Please close off the end of a robot's forearm neatly, as a small contrast to the white painted arm.

The forearm ends in a flat plastic face, 76 mm across inside its bevelled edge, with a 16 mm hole in the middle. Centred on that hole, a 44 mm circle carries four pilot holes for 2.9 mm tapping screws, evenly spaced; the plastic is 6 mm thick there. The end is in plain view at hand height, gets touched all day and is wiped with cleaning spray. Someone may press on it with 50 N, but the face backs it up. Two per robot makes 240 a year.

Nothing here asks for more than a flat disc with a blunt rim. It is laser-cut from 2 mm 5052 aluminium and anodised, so that touch and cleaning spray do not mark it and no paint can wear off.

The rim stands 2 mm proud of the forearm's face, where a square laser-cut edge could scratch a hand. A 0.5 mm chamfer round the outer front edge blunts it, and is cut before anodising so that the coating covers it too.

At 66 mm across it leaves an even 5 mm border of the forearm's flat face, which hides small errors in centring. It covers the 16 mm hole with 25 mm of overlap all round, so a press on the middle goes straight into the plastic.

Four 3.4 mm holes on the 44 mm circle clear the 2.9 mm screws and allow for some drift in the plastic's pilot holes. The screw heads stay visible as part of the look.

CAD program (CadQuery, mm):

```python
"""Wrist plate."""

import cadquery as cq

CLEAR = {2: 2.4, 2.5: 2.9, 3: 3.4, 4: 4.5, 5: 5.5, 6: 6.6, 8: 9}  # ISO 273 clearance holes
WRIST_D = 66
WRIST_T = 2
WRIST_PCD = 44
WRIST_EDGE = 0.5  # chamfer that blunts the rim, cut before anodising

result = (
    cq.Workplane("XY")
    .circle(WRIST_D / 2)
    .extrude(WRIST_T)
    .faces(">Z")
    .edges()
    .chamfer(WRIST_EDGE)  # the outer front edge
    .cut(
        cq.Workplane("XY")
        .polarArray(WRIST_PCD / 2, 45, 360, 4)
        .circle(CLEAR[3] / 2)
        .extrude(WRIST_T)
    )
)
```
